Where a 7.5 mm cable enters a motor, a small cap turns its cores down into the body, seals the opening and takes a 100 N pull on the cable; the motor has two such entries, so 20,000 caps are needed a year. From the cap's cable-side face (x = 0) and its rim (z = 0), the cable's axis lies at z = 6.5 in a rubber grommet with a 9.4 mm neck, a 16.6 x 10.4 x 1 mm flange crimped on the jacket, lower than the cable's axis, stands at x = 3.6 and reaches from z = 0.5 to 10.9, and the opening below is 20 mm wide and 6 mm long, centred at x = 16.9. Two M2.5 screws with 4.5 mm heads stand at x = 10.3, 10.3 mm either side of the middle; a 1.5 mm gasket under the rim is to be squeezed to 1.2 mm, and there is 20 mm of height above the seat, amid splashes and up to about 80 °C.

I mould it in PA6-GF30, which keeps its stiffness when warm, and let every surface draw straight up or down so that the tool needs no slides. That is why the screw pockets run out to the sides and the cable's doorway is open at the rim.

Two ribs, 7.2 mm either side of the middle, run from the cable-side wall to the screw towers. Each has a slot for the crimped flange. A 100 N pull presses on two faces of 1.2 x 10.4 mm, about 4 MPa, and passes through the short front ends of the ribs into the cable-side wall.

Pads under the screws reach 1.2 mm below the rim. They meet the seat and stop the gasket's squeeze there, so tightening harder does not crush it. The screw heads bear on solid plastic above the pads. Walls are 1.7 mm and the rear wall 2.8 mm. At 12.8 mm high the cap leaves the cores room to bend.

The model, in CadQuery:

```python
"""Cable cap."""

from math import radians, sqrt, tan
import cadquery as cq

draft = 1.5
core_draft = 3
SCREWS = {2.5: (4.5, 2.5, 2, 0.45, 2.9), 3: (5.5, 3, 2.5, 0.5, 3.4), 4: (7, 4, 3, 0.7, 4.5)}
cap_screw = 2.5
cap_length, cap_w, cap_h, cap_top_w, cap_band = 24, 27, 12.8, 20.6, 3.3
cap_top_length, cap_heel = 16.8, 5.8
cap_wall, cap_rear_wall, cap_draft, cap_edge_r = 1.7, 2.8, 2.2, 0.5
cap_screw_at, cap_screw_pitch, cap_pocket_r = 10.3, 20.6, 3.1
cap_pad_r = 2.4  # pads that stop the squeeze of the gasket
gasket_gap = 1.2
gasket_inset = 0.5
cable_z = 6.5
grommet_neck = 9.2
anchor_at = 3.6
anchor_t = 1
anchor_play = 0.1
cap_rib_y, cap_rib_t = 7.2, 1.2


def lean(height, angle=core_draft):
    """How far a drafted wall moves over its height."""
    return height * tan(radians(angle))


def cap_block(wall=0, rear_wall=0):
    """The cap's wedge, or with walls the room inside it."""
    half, top, tilt = cap_w / 2 - wall, cap_h - wall, lean(1, cap_draft)
    heel = cap_length - rear_wall
    knee = cap_heel + rear_wall - wall * sqrt(2)
    side = [(half, 0), (half - tilt * cap_band, cap_band), (cap_top_w / 2 - 0.75 * wall, top)]
    across = (
        cq.Workplane("YZ")
        .polyline(side + [(-y, z) for y, z in side[::-1]])
        .close()
        .extrude(cap_length, both=True)
    )
    return (
        cq.Workplane("XZ")
        .polyline([(wall, 0), (heel, 0), (heel - tilt * knee, knee), (cap_top_length - 0.4 * wall, top), (wall + tilt * top, top)])
        .close()
        .extrude(cap_w, both=True)
        .intersect(across)
    )


def above_foot(edge):
    """True for the edges to round: all but those round the foot and along the band."""
    z = edge.Center().z
    return z > 0.1 and abs(z - cap_band) > 0.1


def screw_slots(r, z, reach=cap_w):
    """Two slots that run from the cap's screws out to its sides."""
    y = cap_screw_pitch / 2
    both = cq.Workplane("XY", origin=(cap_screw_at, 0, z))
    for side in (1, -1):
        both = (
            both.moveTo(-r, side * reach)
            .lineTo(-r, side * y)
            .threePointArc((0, side * (y - r)), (r, side * y))
            .lineTo(r, side * reach)
            .close()
        )
    return both


def arch(w, x, spread=0.0):
    """A doorway round the cable, in the plane across it at x; its feet stand wider by spread."""
    return (
        cq.Workplane("YZ", origin=(x, 0, 0))
        .moveTo(w / 2, cable_z)
        .lineTo(w / 2 + spread, 0)
        .lineTo(-w / 2 - spread, 0)
        .lineTo(-w / 2, cable_z)
        .threePointArc((0, cable_z + w / 2), (w / 2, cable_z))
        .close()
    )


door_spread = lean(cable_z, 4)


def anchor_ribs():
    """Two ribs from the cap's face to its screw towers, each with a slot for the anchor's flange."""
    spread = lean(cap_h, 0.7)
    half = cap_rib_t / 2
    ribs = cq.Workplane("YZ", origin=(cap_wall / 2, 0, 0))
    for y in (-cap_rib_y, cap_rib_y):
        ribs = ribs.polyline([(y - half, 0), (y + half, 0), (y + half + spread, cap_h), (y - half - spread, cap_h)]).close()
    near, far = anchor_at - anchor_play / 2, anchor_at + anchor_t + anchor_play / 2
    slot = (
        cq.Workplane("XZ")
        .polyline([(near - spread, 0), (far + spread, 0), (far, cap_h), (near, cap_h)])
        .close()
        .extrude(cap_w, both=True)
    )
    return ribs.extrude(cap_screw_at - cap_wall).cut(slot)


def cap_room():
    return (
        cap_block(cap_wall, cap_rear_wall)
        .cut(screw_slots(cap_pocket_r + cap_wall + 0.2, cap_h).extrude(-cap_h, taper=cap_draft))
        .edges()
        .filter(above_foot)
        .fillet(cap_edge_r)
        .union(arch(grommet_neck, 0, door_spread).extrude(cap_wall + 1))
        .cut(anchor_ribs())
    )


cap = (
    cap_block()
    .edges()
    .filter(above_foot)
    .fillet(cap_edge_r)
    .cut(screw_slots(cap_pocket_r + lean(cap_h - cap_band, draft), cap_h).extrude(cap_band - cap_h, taper=draft))
    .cut(cap_room())
    .union(screw_slots(cap_pad_r, 0, cap_w / 2 - gasket_inset).extrude(-gasket_gap, taper=cap_draft))
)
screw_holes = (
    cq.Workplane("XY")
    .pushPoints([(cap_screw_at, -cap_screw_pitch / 2), (cap_screw_at, cap_screw_pitch / 2)])
    .circle(SCREWS[cap_screw][4] / 2)
    .extrude(2 * cap_h, both=True)
)

result = cap.cut(screw_holes)
```
